The base carries a three-pole 690 V fuse switch on its panel. Datum: middle of the panel face; x across, y up, z outward.

1. Panel: M6 screws at x ±33, y ±12.5.
2. Six live copper bars, 2.5 thick, undersides at z 13.5, at x 0 and ±33. They run from y ±30.5 to ±71.5, 18.5 wide, then 23 from ±43.7. Each has a 3.5 × 13 screw at ±46.3, an M8 nut (15 across flats, 5.5 deep) below at ±62, and a spring 8 wide, 1.7 deep, below at ±37.5.
3. Bolt torque 12 Nm.
4. Fuse bodies reach z 12 within y ±27.
5. End covers, 106 wide, butt at y ±83, rest at z 39 and snap outward at y ±72, z 40.3. Their liners, z 10.3 to 11.5, lie on the floor between the panel screws and the fuses.
6. A door's two hooks (bore 8.3, throat 7.15, at |x| 47.5 to 50.7) turn about y −69, z 30, with 545 N each. They leave upward, only at 70° open. When shut, the door's two sprung pips (5 × 3.3 at the root, reaching |x| 51.7) click into the side walls at y 25.3, z 41.5.
7. Between poles: 8 mm air, 12.5 mm creepage.
8. 60,000 a year.

Live bars, snaps and a loaded hinge in one piece call for a strong, flame-retardant insulator: glass-filled PA6, injection moulded, with a slide for each side wall.

Partitions 2.4 mm thick at the foot part the poles. Each bar lies on ribs between shoulders 0.2 mm clear of its tail. The bolt's 12 Nm presses on them with about 500 N, so buttresses tie them to the partitions. A further rib stands against a flat of the nut, and a notch takes the spring. Each screw boss is blind, with 2 mm of plastic left toward the panel. The panel screws' heads sink into wells 7.8 mm deep.

The hinge pins bridge slots in the double side walls, held at both ends. They are 8 mm round with one flat in front, 6.8 across, so the 7.15 throat passes only when it faces down, at 70°. Shear is under 10 MPa at 545 N. The double walls are cored from behind to keep sections thin, and vents in the sides let heat out.

The model, in build123d:

```python
"""Base."""

from math import radians, sqrt, tan
from build123d import *

LENGTH, WIDTH, PITCH = 204, 106, 33
SIDE = WIDTH / 2
POLES = (-PITCH, 0, PITCH)
BARRIERS = (-PITCH / 2, PITCH / 2)
DRAFT, WALL, RIB, PLAY, BLEND = 0.6, 2, 1.6, 0.3, 0.5
SLOPE = tan(radians(DRAFT))
SEAT_Z, COPPER, COPPER_R = 13.5, 2.5, 2
JAW_Y = 33.5
JAW_L = 9.3
JAW_W = 22
JAW_MID = JAW_Y + JAW_L / 2
JAW_FLAT = JAW_W / 2 - COPPER - COPPER_R
SPRING_T = 0.8
SPRING_W = 8
SPRING_R = 4.8
SPRING_Y = JAW_Y + SPRING_W / 2
TOE_Y = 30.5
TOE_W = 18.5
TAIL_W = 23
TAIL_END = 71.5
SCREW_Y = 46.3
SCREW_PILOT = 3
BOLT_Y = 62
NUT_FLATS = 15
SPRING_Z = sqrt(SPRING_R ** 2 - (TOE_W / 2 - JAW_FLAT) ** 2) - SPRING_R - SPRING_T  # its bends lie on the toe's edges
BASE_END, RIM, INSIDE, FLOOR_Z, STEP_Y = 83, 45, 51.2, 10.3, 28.7
LEDGE_X, LEDGE_Y, LEDGE_Z = 45.8, (46, 82), 39
PARTITION = [(TOE_Y - PLAY, 0), (90, 0), (89.6, 30), (58, 44), (40, 44), (36.3, 41), (36, 20), (TOE_Y, 20)]
PARTITION_T, SILL_X, SILL_L = 2.4, (19, 25), 4
TAIL_RIB, JAW_RIB, SEAT_END, SEAT_STEPS, BOSS_D = (10.2, 13), (5.9, 7.7), 75, (4, 9), 8
BUTTRESS_YS, BUTTRESS_T = (SCREW_Y + 1, TAIL_END - 3), 3
FIX_X, FIX_Y, FIX_D, WELL_D = 33, 12.5, 7, 14.5  # four M6 panel screws at 25 x 66
VENT_ZS, VENT_YS, VENT_L, VENT_W = [12.8 + 4.8 * k for k in range(6)], (9, 24), 12, 2.3
POCKET_Y, POCKET_W, POCKET_H, POCKET_PIT, END_NOTCH = 27.2, 6.2, 10, (4, 7.4), (4.6, 5)
LATCH_Y = 72
LATCH_Z = 40.3
LATCH_D = 4.4
LATCH_H = 1.6
OVAL_YS, OVAL_Z, SUNK_HOLE, DETENT = (-44.2, 0, 44.2), 40, (63, 6), (25.3, 41.5)
OVAL, DETENT_OVAL, SUNK_DS = (3.2, 2.4), (5.8, 2.8), (4.2, 8)
HINGE_X, HINGE_SLOT, HINGE_DEPTH, LEAD_IN = 47.1, (-80.8, -40), 7, 15
PIVOT_Y = -69
PIVOT_Z = 30
PIN_D = 8
PIN_FLAT = 2.8
CAP_END = 98
UP = (Align.CENTER, Align.CENTER, Align.MIN)
DOWN = (Align.CENTER, Align.CENTER, Align.MAX)
CUT = Mode.SUBTRACT


def span(half, middle=0):
    return middle - half, middle + half


def pad(x, y, z, draft=DRAFT, blend=0):
    """A block over the spans x and y at z[0], which narrows by the draft toward z[1] and may be rounded there."""
    way = 1 if z[1] > z[0] else -1
    with BuildPart(mode=Mode.PRIVATE) as block:
        with BuildSketch():
            Rectangle(x[1] - x[0], y[1] - y[0])
        extrude(amount=abs(z[1] - z[0]), taper=draft)
        if blend:
            fillet(block.edges() - block.edges().group_by(Axis.Z)[0], blend)
    return Plane((sum(x) / 2, sum(y) / 2, z[0]), (1, 0, 0), (0, 0, way)) * block.part


def slab(outline, x, z=None):
    """A side outline (points or a sketch) over the span x; with z, its flanks narrow from z[0] toward z[1]."""
    with BuildPart(mode=Mode.PRIVATE) as block:
        with BuildSketch(Plane.YZ.offset(min(x))):
            Polygon(*outline, align=None) if isinstance(outline, list) else add(outline)
        extrude(amount=abs(x[1] - x[0]), dir=(1, 0, 0))
        if z:
            add(pad(x, span(LENGTH), z), mode=Mode.INTERSECT)
    return block.part


def at_each(xs, shape):
    return [Pos(x, 0, 0) * shape for x in xs]


def both_sides(shape):
    return [shape, shape.mirror(Plane.YZ)]


def base_hollows(top):
    """The rooms behind one end of the base: under the raised floor, and up to top in the double walls."""
    return [pad(span(INSIDE), (-5, STEP_Y), (0, FLOOR_Z - WALL), blend=BLEND),
            *both_sides(pad((LEDGE_X + 1.1, SIDE - RIB), (LEDGE_Y[0] + 1.2, LEDGE_Y[1] - 1.4), (0, top)))]


def hinge_slots():
    """The slot in the ledge in which a hook of the switching cover runs, and its lead-in at the rim."""
    x = (HINGE_X, INSIDE)
    return [pad(x, HINGE_SLOT, (RIM, PIVOT_Z)), pad((HINGE_X - 2, INSIDE), (-LEDGE_Y[0] - WALL, HINGE_SLOT[1]), (RIM, HINGE_DEPTH)),
            pad((HINGE_X, INSIDE + 1), (PIVOT_Y, -STEP_Y), (RIM, RIM - 4), LEAD_IN)]


def base_side_cuts():
    """Grooves, vents, pockets and holes of one side wall."""
    face = Plane.YZ.offset(SIDE)
    with BuildPart(mode=Mode.PRIVATE) as cuts:
        with BuildSketch(face):
            with Locations([(0, z) for z in VENT_ZS]):
                Rectangle(2 * BASE_END, VENT_W + 0.4)
            with Locations((LATCH_Y, LATCH_Z), (-LATCH_Y, LATCH_Z)):
                Circle(LATCH_D / 2 + 1, mode=CUT)
        extrude(amount=-0.5)
        with BuildSketch(face):
            with Locations([(y, VENT_ZS[0]) for y in VENT_YS]):
                SlotOverall(VENT_L, VENT_W)
            with Locations((POCKET_Y, POCKET_H / 2)):
                Rectangle(POCKET_W, POCKET_H)
            mirror(about=Plane.YZ)
        extrude(amount=-WALL)
        with BuildSketch(face):
            with Locations([(y, z) for y in VENT_YS for z in VENT_ZS[1:]]):
                SlotOverall(VENT_L, VENT_W)
            with Locations((POCKET_Y, POCKET_H)):
                Rectangle(*POCKET_PIT, align=(Align.CENTER, Align.MAX))
            with Locations((LATCH_Y, LATCH_Z)):
                Circle(LATCH_D / 2 - 0.1)
                with Locations((0, LATCH_H / 2 + 0.2)):  # square ledge for the snap lug
                    Rectangle(LATCH_D, LATCH_D, align=(Align.CENTER, Align.MIN), mode=CUT)
            with Locations((BASE_END, OVAL_Z)):
                Rectangle(*END_NOTCH)
            mirror(about=Plane.YZ)
            with Locations([(y, OVAL_Z) for y in OVAL_YS]):
                SlotOverall(*OVAL)
            with Locations(DETENT):
                SlotOverall(*DETENT_OVAL)
        extrude(amount=-3)
        with Locations([face * Pos(y, LATCH_Z) for y in span(LATCH_Y)]):
            Cylinder(LATCH_D / 2, 0.9, align=DOWN)
        with Locations(face * Pos(*SUNK_HOLE)):
            Cone(SUNK_DS[0] / 2, SUNK_DS[1] / 2, 1.1, align=DOWN)
            Cylinder(SUNK_DS[0] / 2, WALL, align=DOWN)
    return cuts.part


with BuildPart() as seat:
    between_ribs = span(TAIL_RIB[0] + 1)
    add(both_sides(pad(TAIL_RIB, (SCREW_Y - 1, TAIL_END + 1), (1, SEAT_Z + COPPER))))
    add(both_sides(pad(TAIL_RIB, (TAIL_END, SEAT_END), (1, SEAT_STEPS[1]))))
    add(pad(between_ribs, (SEAT_END - RIB, SEAT_END), (1, SEAT_STEPS[0])))
    add(pad(between_ribs, span(1, SCREW_Y), (1, SEAT_Z)))
    add(both_sides(pad(JAW_RIB, (TOE_Y, SCREW_Y), (1, SEAT_Z))))
    # One rib bears the bar's toe, and one lies against a flat of the nut
    add(pad(span(TOE_W / 2), (TOE_Y - PLAY, TOE_Y + WALL), (1, SEAT_Z)))
    add(pad(span(TOE_W / 2), (STEP_Y + 1, TOE_Y + 1), (1, FLOOR_Z)))
    add(pad(between_ribs, span(1, BOLT_Y - NUT_FLATS / 2 - 1.1), (1, SEAT_Z)))
    with BuildSketch(Plane.XY.offset(1)):
        with Locations((0, SCREW_Y)):
            Circle(BOSS_D / 2)
    extrude(amount=SEAT_Z - 1, taper=DRAFT)
    # The tail lies between shoulders that take the bolt's torque; the spring lies in a notch
    add(pad(span(TAIL_W / 2 + 0.2), (0, BASE_END), (SEAT_Z + 3, SEAT_Z)), mode=CUT)
    add(pad(span(9), span(SPRING_W / 2 + 0.2, SPRING_Y), (SEAT_Z, SEAT_Z + SPRING_Z - 0.4)), mode=CUT)
with BuildPart() as base:
    # One end of the tray, with raised floor and ledges
    add(slab([(0, 0), (BASE_END, 0), (BASE_END - RIM * SLOPE, RIM), (0, RIM)], span(SIDE)))
    add([pad(span(INSIDE), (-5, LEDGE_Y[0]), (RIM, FLOOR_Z), blend=BLEND),
         pad(span(INSIDE), (STEP_Y + 1.5, LEDGE_Y[0]), (RIM, WALL), blend=BLEND),
         pad(span(INSIDE), (0, CAP_END), (RIM, LEDGE_Z)),
         pad(span(LEDGE_X), (JAW_MID, CAP_END), (RIM, WALL), blend=BLEND),
         pad(span(INSIDE), (LEDGE_Y[1], CAP_END), (RIM, WALL)),
         *base_hollows(PIVOT_Z)], mode=CUT)
    # Ribs behind the floor, and backs of the side pockets and of the blind vents
    add(at_each(BARRIERS, pad(span(RIB / 2), (-5, STEP_Y + 1), (FLOOR_Z - 1, 0))))
    add(pad(span(SIDE - 1), span(RIB / 2, FIX_Y), (FLOOR_Z - 1, 0)))
    add(both_sides(pad((SIDE - 4.4, SIDE - 1), (POCKET_Y - 4.4, STEP_Y + 1), (FLOOR_Z - 1, 0))))
    add(both_sides(pad((SIDE - 4.4, SIDE - 1), (STEP_Y + 1, POCKET_Y + 4.4), (1, FLOOR_Z))))
    add(both_sides(pad((SIDE - 4, SIDE - 1), (-5, POCKET_Y + 4), (FLOOR_Z - 1, VENT_ZS[0] + VENT_W))))
    # Wells for the panel screws
    with Locations((FIX_X, FIX_Y), (-FIX_X, FIX_Y)):
        Cone(WELL_D / 2 + RIB, WELL_D / 2 + WALL, FLOOR_Z, align=UP)
        with Locations((0, 0, FLOOR_Z)):
            Cone(WELL_D / 2 - 0.3, WELL_D / 2, FLOOR_Z - 2.5, align=DOWN, mode=CUT)
        Cylinder(FIX_D / 2, FLOOR_Z, mode=CUT)
    # Partitions, their sill, and the contact seats
    with BuildSketch():
        Polygon((0, BASE_END - 1), (SILL_X[1], BASE_END - 1), (SILL_X[0], BASE_END + SILL_L), (0, BASE_END + SILL_L), align=None)
        mirror(about=Plane.YZ)
    extrude(amount=WALL)
    add(at_each(BARRIERS, slab(PARTITION, span(PARTITION_T / 2), (0, RIM))))
    add(at_each(POLES, seat.part))
    # Buttresses lead the bolts' torque from the seats' shoulders into the partitions
    add([pad(span(PITCH / 2 - TAIL_RIB[1] + 0.5, x), span(BUTTRESS_T / 2, y), (1, SEAT_Z + COPPER)) for x in BARRIERS for y in BUTTRESS_YS])
    with Locations([(x, SCREW_Y, SEAT_Z) for x in POLES]):
        Cone(SCREW_PILOT / 2 - 0.13, SCREW_PILOT / 2, SEAT_Z - WALL, align=DOWN, mode=CUT)
    split(bisect_by=Plane.XZ, keep=Keep.BOTTOM)
    mirror(about=Plane.XZ)
    add(base_hollows(LEDGE_Z - WALL)[1:], mode=CUT)
    Cone(1.8, 2.1, FLOOR_Z - 1, align=UP)  # sprue stub
    # Cored hinge pins bridge the slots in the lower ledges: flat in front, round where the hooks bear
    add([side for slot in hinge_slots() for side in both_sides(slot)], mode=CUT)
    with BuildSketch(mode=Mode.PRIVATE) as pin:
        with Locations((PIVOT_Y, PIVOT_Z)):
            Circle(PIN_D / 2)
        split(bisect_by=Plane.XZ.offset(-PIVOT_Z - PIN_FLAT))
    add(both_sides(slab(pin.sketch, (LEDGE_X + 1, SIDE - 1))))
    add(both_sides(pad(span(1.2, (HINGE_X + INSIDE) / 2), span(1.2, PIVOT_Y), (PIVOT_Z + PIN_FLAT, PIVOT_Z - 1))), mode=CUT)
    add(both_sides(base_side_cuts()), mode=CUT)

result = base.part
```
